Two stacked lithium pouch cells ride beside the clutch of a jumping robot and reach out beyond its deck. This piece fixes them to the deck.

Datum: the middle of the deck's top, x outward.

- The deck ends at x 21.5. A bed 1.6 mm deep and 16.2 mm wide runs from x 9.6 to that end, with pilot holes for 1.6 mm screws (3 mm heads) at x 11.6, 6.2 mm either side.
- Each cell is 26 × 18 × 3.4 mm. The lower one's inner bottom edge is at x 15.3, 2.6 mm up, and the stack slopes down outward at 14°.
- Along the cells, one 0.2 mm tape band wraps them alone from 0.3 to 7.1 mm. A second, from 7.6 to 14.4 mm, must tie them to this piece.
- An electronics tray, 20.2 mm wide across its rails, rests on it level with the cells' top. The tray's skirts, 20.4 mm apart, are glued to this piece's outer sides, from its inner end to 7.4 mm along the cells.
- In a tumble the cells and the electronics on them press down with 31 N, 14.4 mm along the slope.
- Five a year.

The load acts 7.7 mm beyond the deck's edge, so the root sees 31 × 7.7 = 240 N mm. A flat shelf would need thickness under the cells. Two upright cheeks beside them cost only width: each is 0.8 mm thick and 7.8 mm deep, and even without the floor's help they see only about 15 MPa. Their tops also carry the tray.

Printed resin suits the sloped wedge that joins cradle to deck. The part is printed on one side, so its layers run along the cheeks.

A sole 1.6 mm thick fills the deck's bed and takes two screws, with glue. Against the tumble they hold 240 / 9.9 = 24 N between them. A rib 1.3 mm high stiffens the sole between the screw heads.

The cradle ends at 14.4 mm, with the second band, which passes round it just beyond the deck's edge. The floor is sunk by 0.2 mm under the first band, so the cells lie flat. A heel 1.7 mm high stops the lower cell from sliding inward.

The floor ends just where the 31 N bears, and the lower cell runs on 11.6 mm past it. A tumble could drive a square edge there into the pouch, so the floor's upper outer edge has a radius of 0.5 mm over its full width, from cheek to cheek.

The part in CadQuery (millimetres):

```python
"""Battery shelf. A cradle on a wedge, about the middle of the deck's top; its cheeks carry the cells beyond the deck's edge."""

from math import cos, radians, sin
import cadquery as cq

LEAD_IN = 0.3
DECK_L = 43
SOLE_FROM, SOLE_W, SOLE_T = 9.6, 16, 1.6  # the sole lies sunk in the deck
SOLE_RIB_L, SOLE_RIB_W, SOLE_RIB_H = 5, 8, 1.3  # stiffens a sole between its screws
DECK_SCREW_D = 1.6
DECK_SCREW_X, DECK_SCREW_Y = 11.6, 6.2
PACK_X, PACK_Z, PACK_TILT = 15.3, 2.6, 14
CELL_L = 26
CELL_T = 3.4
TAPE_T = 0.2
SHELF_TAPE_AT = 7.6
SHELF_L, SHELF_W, SHELF_T = 14.4, 20.2, 0.8  # the cradle, which the second band ties to the cells
EDGE_R = 0.5  # on the floor's upper outer edge, which would cut into the lower cell

COS, SIN = cos(radians(PACK_TILT)), sin(radians(PACK_TILT))


def tilted(s, h):
    return (PACK_X + s * COS + h * SIN, PACK_Z - s * SIN + h * COS)


# the sole that lies in the deck's bed
sole = (
    cq.Workplane("XY")
    .center((DECK_L / 2 + SOLE_FROM) / 2, 0)
    .rect(DECK_L / 2 - SOLE_FROM, SOLE_W)
    .extrude(-SOLE_T)
    .edges("|Z and <X")
    .chamfer(2 * LEAD_IN)
    .faces(">Z")
    .workplane(origin=(0, 0, 0))
    .pushPoints([(DECK_SCREW_X, side * DECK_SCREW_Y) for side in (-1, 1)])
    .hole(DECK_SCREW_D + 0.2)
)
rib = cq.Workplane("XY", origin=(SOLE_FROM + SOLE_RIB_L / 2, 0, 0)).box(
    SOLE_RIB_L, SOLE_RIB_W, SOLE_RIB_H, centered=(True, True, False)
)

under = -TAPE_T - SHELF_T
heel = tilted(-SHELF_T, 0)
shelf = (
    cq.Workplane("XZ")
    .polyline([
        (heel[0], 0),
        (DECK_L / 2, 0),
        tilted(SHELF_TAPE_AT - TAPE_T, under),
        tilted(SHELF_L, under),
        tilted(SHELF_L, 2 * CELL_T),
        tilted(-SHELF_T, 2 * CELL_T),
        heel,
    ])
    .close()
    .extrude(SHELF_W / 2, both=True)
)

# the room between the cheeks, drawn along the tilted floor
pocket = (
    cq.Workplane(cq.Plane(origin=(PACK_X, 0, PACK_Z), xDir=(COS, 0, -SIN), normal=(0, -1, 0)))
    .moveTo(-SHELF_T, CELL_T / 2)  # the heel is only as high as it takes to stop the lower cell
    .lineTo(0, CELL_T / 2)
    .lineTo(0, -TAPE_T)  # room for the first band
    .lineTo(SHELF_TAPE_AT - TAPE_T, -TAPE_T)
    .lineTo(SHELF_TAPE_AT - TAPE_T, 0)
    .lineTo(SHELF_L - EDGE_R, 0)
    .tangentArcPoint((EDGE_R, -EDGE_R))  # the radius on the floor's edge
    .lineTo(CELL_L, -EDGE_R)
    .lineTo(CELL_L, 3 * CELL_T)
    .lineTo(-SHELF_T, 3 * CELL_T)
    .close()
    .extrude(SHELF_W / 2 - SHELF_T, both=True)
)

result = shelf.union(sole).union(rib).cut(pocket)
```
